The last piece of a robot finger gives the fingertip its shape and backs a soft pad. Origin on the tip joint's axis; y toward the finger's back, z to the tip, x from the centre plane, mm.
- The metal link ends in a shoulder at z = 10, 16 wide, from y = -6 to 8; it and its tongue are centred at x = 0.3. From it a tongue, 8 wide, runs at y = 5.5 to 8 out to z = 19.5, with M1.6 screws at z = 12.5 and 17, driven from the back.
- A 1 mm rubber sheet is bonded round palm side and tip; with it the finger ends at z = 25.
- A touch sensor's thin lead may be added later. A plate of 9 x 5.2 x 1.2 on the -x side, centred at y = 1, z = 12.8, clamps it with two M1.6 screws 4.6 apart.
- Load: 12 N on the pad at z = 17.
- Keep it light; 25 a year.

A pinch pushes the pad toward the back, straight against the tongue, so the cap works in compression and its screws carry little. Plastic is enough, and it keeps weight off the far end of the finger. ABS takes M1.6 threads 6 mm deep for the tongue's screws. At 25 a year the cap is milled from solid, since a mould would not pay.

The back has a slot 8.1 mm wide and 2.5 mm deep, so the tongue lies flush. The palm side leans by 10° and runs into a curve of 9.5 mm radius that ends at z = 24. The 1 mm sheet follows it without a sharp bend and brings the tip to 25. In plan the sides narrow toward the tip, and the back's outer edges are bevelled by 2 mm.

For the sensor there are shallow grooves across the back and along one side, leading to a 1.2 mm deep pocket where the clamping plate sits flush. A notch 1.5 mm wide in the side, at z = 12.8, joins the pocket to the back groove. Both grooves and the notch are as deep as the pocket: at 0.5 mm the side groove would end against the plate's edge, 0.6 mm above the pocket's floor, and at 0.8 mm the back groove would meet the notch only on the surface of the bevel, where the lead would lie unsunk. The tongue fills the middle 8 mm of the back groove, so the lead doesn't cross the back. It bends round the plate's upper screw, comes out on the back beside the tongue and goes on over the link's shoulder; the plate then stands proud by the lead's thickness.

The model, in CadQuery:

```python
"""Tip cap. The grooves on its back and on its -x side are for the lead of a touch sensor, which the tip plate clamps."""

import math
import cadquery as cq

PITCH = {1.6: 0.35, 2: 0.4, 2.5: 0.45, 3: 0.5, 5: 0.8}
third_l = 25
dip_r = 8
tip_x, tip_w, pad_z, tongue_w, tongue_t, tongue_end = 0.3, 16, 10, 8, 2.5, 19.5
pad_screws, pad_bevel = [12.5, 17], 2
pad_palm, pad_lean, pad_r, pad_t = -6, 10, 10.5, 1
side_groove_y, side_groove_w, side_groove_depth, cross_groove_w, cross_groove_depth = 0.8, 1.2, 1.2, 1.5, 1.2  # as deep as the plate's pocket, so that the lead passes under the plate
tip_plate_y, tip_plate_z, tip_plate_w, tip_plate_l, tip_plate_t, tip_plate_pitch = 1, 12.8, 9, 5.2, 1.2, 4.6


def polar(r, angle, centre=(0, 0)):
    return centre[0] + r * math.cos(math.radians(angle)), centre[1] + r * math.sin(math.radians(angle))


pad_centre = (pad_palm + (third_l - pad_r - pad_z) * math.tan(math.radians(pad_lean)) + pad_r / math.cos(math.radians(pad_lean)), third_l - pad_r)


def side(x):
    """Workplane with (y, z) at x; it extrudes toward +x."""
    return cq.Workplane("YZ", origin=(x, 0, 0))


def level(y):
    """Workplane with (x, z) at y; it extrudes toward -y."""
    return cq.Workplane("XZ", origin=(0, y, 0))


def tapped(plane, points, size, depth):
    """Blind threads, with the tap drill's room under them."""
    holes = plane.pushPoints(points)
    threads = holes.circle(size / 2).extrude(depth)
    drills = holes.circle((size - PITCH[size]) / 2).extrude(depth + 2 * PITCH[size])
    return threads.union(drills)


cap_a, cap_flank = tip_x - tip_w / 2, [(tip_w / 2, 15), (5.2, third_l)]
tip_plate_screws = [(tip_plate_y + s * tip_plate_pitch / 2, tip_plate_z) for s in (-1, 1)]
side_groove = [(tip_x - half + side_groove_depth, z) for half, z in cap_flank]


def pad_plan():
    """Corners of the tip cap, seen from the back."""
    half = [(tip_w / 2, pad_z), *cap_flank]
    return [(tip_x + x, z) for x, z in half] + [(tip_x - x, z) for x, z in half[::-1]]


pad_flat = (pad_centre[1] - pad_z) / math.cos(math.radians(pad_lean)) + (pad_r - pad_t) * math.tan(math.radians(pad_lean))


def pad_line(r):
    """Root, start, middle and end of the pad's curve, in the layer of radius r."""
    start = polar(r, 180 - pad_lean, pad_centre)
    return polar(pad_flat, 270 - pad_lean, start), start, polar(r, 135, pad_centre), polar(r, 90, pad_centre)


root, start, middle, end = pad_line(pad_r - pad_t)

cap = (
    level(dip_r)
    .polyline(pad_plan())
    .close()
    .extrude(dip_r - pad_palm)
    .edges("|Y")
    .filter(lambda e: abs(e.Center().z - cap_flank[0][1]) < 0.1)
    .fillet(12)
    .edges("|Y and >Z")
    .fillet(3.5)
    .faces(">Y")
    .edges("not <Z")
    .chamfer(pad_bevel)
)
profile = (
    side(tip_x - tip_w)
    .moveTo(*end)
    .lineTo(dip_r, end[1])
    .lineTo(dip_r, pad_z)
    .lineTo(*root)
    .lineTo(*start)
    .threePointArc(middle, end)
    .close()
    .extrude(2 * tip_w)
)
cap = cap.intersect(profile)

tongue_h = tongue_end + 0.1
tongue = (
    level(dip_r)
    .center(tip_x, tongue_h / 2)
    .rect(tongue_w + 0.1, tongue_h)
    .extrude(tongue_t)
    .edges("|Y")
    .fillet(2)
)
cross_groove = level(dip_r).center(tip_x, tip_plate_z).rect(tip_w, cross_groove_w).extrude(cross_groove_depth)
lead_groove = (
    level(side_groove_y + side_groove_w / 2)
    .polyline(side_groove + [(cap_a - 1, z) for _, z in side_groove[::-1]])
    .close()
    .extrude(side_groove_w)
)
cap = cap.cut(tongue).cut(cross_groove).cut(lead_groove)

pocket_h = tip_plate_z + tip_plate_l / 2 + 0.1
pocket = (
    side(cap_a)
    .center(tip_plate_y, pocket_h / 2)
    .rect(tip_plate_w + 0.2, pocket_h)
    .extrude(tip_plate_t)
    .edges("|X")
    .fillet(1.2)
)
# the lead's notch, up to the back groove
notch = (
    side(cap_a)
    .center((tip_plate_y + dip_r) / 2, tip_plate_z)
    .rect(dip_r - tip_plate_y, cross_groove_w)
    .extrude(tip_plate_t)
)
cap = cap.cut(pocket.union(notch))

cap = cap.cut(tapped(level(dip_r - tongue_t), [(tip_x, z) for z in pad_screws], 1.6, 6))
cap = cap.cut(tapped(side(cap_a + tip_plate_t), tip_plate_screws, 1.6, 3.4))

result = cap
```
